- Carries the control board of a bait boat and forms the bottom of its box.
- Datum: the middle of the box, at the tops of four bosses in the hull on which it stands. They lie 51 mm to each side and 27 mm fore and aft, for 2.9 mm thread-forming screws.
- Board: 80 x 64 x 1.6 mm, with 3.2 mm holes 35 mm to each side and 27 mm fore and aft. Soldered pins stick out below it. Its underside shall lie 8.5 mm above the datum.
- Cover: stands on the part, open below. At its rim its walls measure 88.8 x 72.8 mm outside and 84.7 x 68.7 mm inside, and carry a flange 2 mm thick, 92 x 76 mm with four ears. It shares the four hull screws and must not shift sideways.
- A ten-way plug is pushed down into a socket on the board by hand. The socket's middle lies 8.5 mm to starboard and 24 mm aft of the datum, and its pins take up 16.8 x 5.5 mm, the longer way across the boat.
- Inside the hull: damp, with some bilge water below. A rib of the hull, 1.4 mm thick, runs across the boat under the part, 27 mm aft of the datum. Its top lies 17 mm below the datum.
- 3,000 a year.

The board needs height for its pins and firm support when a plug is pushed in. Four posts carry it at 8.5 mm, which leaves 6.5 mm free over the 2 mm plate. They stand right at its screw holes. A 9.5 mm screw passes 1.6 mm of board and ends 0.6 mm above the tray's underside, so short screws do and none touches the hull.

Those four posts alone would not be enough under the plug. Its socket stands between two of them, 70 mm apart, and ten contacts ask for about 50 N. Reckoned as a strip 30 mm wide on free ends, the board would sag there by about 1.5 mm, which can crack solder joints. So there are two more posts, which take no screws, 6 mm across at the top and 8.5 mm high like the others. They stand at the ends of the socket, 27 mm aft of the middle, one 22 mm to starboard and one 5 mm to port. The plate can't bear them alone: it hangs between hull bosses 102 mm apart, and width for width it is less than a quarter as stiff as the board. So each post goes on below the plate as a leg 16.8 mm long, which ends 0.2 mm above the hull's rib. A hole runs through post and leg and leaves a wall of about 2 mm, like the plate's, since a solid round would sink as it cools. Over those 27 mm the board sags by 0.1 mm, and with the play under the legs it gives by 0.3 mm in all.

The plate is 92 x 76 mm, as large as the cover's flange, with ears that reach out to the hull's bosses. The same screws go through cover and tray, which saves a second set.

A lip 3 mm high and about 1.4 mm thick stands just inside the cover with 0.1 mm of play. It locates the cover, and keeps drips from running in under the rim.

ABS is enough for a light board at this temperature. Posts and lip rise from one side and the legs from the other, all with 1° of draft, so the mould simply opens.

The part in CadQuery (millimetres):

```python
"""Board tray. The underside of its plate lies on z = 0; x points to port and y aft."""

import math
import cadquery as cq

WIDE_HOLE = 3.4
PILOT_D = 2.3
BOSS_D = 6.5
PIN_DRAFT = 0.55
BOX_SCREW = (51, 27)
BOX_W = 88
BOX_L = 72
BOX_WALL = 2
BOARD_UP = 8.5
BOARD_SCREW = (35, 27)
PLUG_POSTS = [(-22, 27), (5, 27)]  # at the ends of the ten-way socket
LEG_L = 16.8  # the legs under these posts end 0.2 above the hull's rib
SIDES = (-1, 1)


def slope(degrees):
    return math.tan(math.radians(degrees))


def post(x, y, z0, z1, d, draft):
    """An upright round, d across at z0, that widens toward z1 by its draft."""
    h = abs(z1 - z0)
    return cq.Solid.makeCone(
        d / 2, d / 2 + h * slope(draft), h, cq.Vector(x, y, z0), cq.Vector(0, 0, z1 - z0)
    )


def pilot(x, y, mouth, end):
    """The cored hole for a thread-forming screw."""
    return post(x, y, mouth, end, PILOT_D, -PIN_DRAFT)


def tapered(w, l, r, z0, z1, draft):
    """A rounded rectangle w x l at z0 that widens toward z1 by its draft."""
    grow = abs(z1 - z0) * slope(draft)
    sections = [
        cq.Sketch()
        .rect(w + 2 * g, l + 2 * g)
        .vertices()
        .fillet(r + g)
        .moved(cq.Location((0, 0, z)))
        for z, g in sorted([(z0, 0), (z1, grow)])
    ]
    return cq.Workplane("XY").placeSketch(*sections).loft(ruled=True)


def corners(x, y):
    return [(a * x, b * y) for a in SIDES for b in SIDES]


def box_foot(height):
    """The foot of the board box with its four ears."""
    ears = (
        cq.Workplane("XY")
        .pushPoints([(0, b * BOX_SCREW[1]) for b in SIDES])
        .slot2D(2 * BOX_SCREW[0] + 9, 9)
        .extrude(height)
    )
    holes = (
        cq.Workplane("XY")
        .pushPoints(corners(*BOX_SCREW))
        .circle(WIDE_HOLE / 2)
        .extrude(height)
    )
    return (
        cq.Workplane("XY")
        .box(BOX_W + 4, BOX_L + 4, height, centered=(True, True, False))
        .edges("|Z")
        .fillet(6)
        .union(ears)
        .cut(holes)
    )


# locates the cover
rim = tapered(
    BOX_W - 2 * BOX_WALL + 0.4, BOX_L - 2 * BOX_WALL + 0.4, 2.2, BOX_WALL + 3, BOX_WALL, 1
).cut(
    tapered(BOX_W - 2 * BOX_WALL - 2.4, BOX_L - 2 * BOX_WALL - 2.4, 0.8, BOX_WALL, BOX_WALL + 4, 1)
)

tray = box_foot(BOX_WALL).union(rim)
for x, y in corners(*BOARD_SCREW) + PLUG_POSTS:
    tray = tray.union(post(x, y, BOARD_UP, BOX_WALL, BOSS_D - 0.5, 1))
for x, y in PLUG_POSTS:
    tray = tray.union(post(x, y, 0, -LEG_L, BOSS_D - 0.5, -1))
for x, y in corners(*BOARD_SCREW):
    tray = tray.cut(pilot(x, y, BOARD_UP + 1, -1))
for x, y in PLUG_POSTS:
    tray = tray.cut(pilot(x, y, BOARD_UP + 1, -LEG_L - 1))  # no screws: these only keep the walls even

result = tray
```
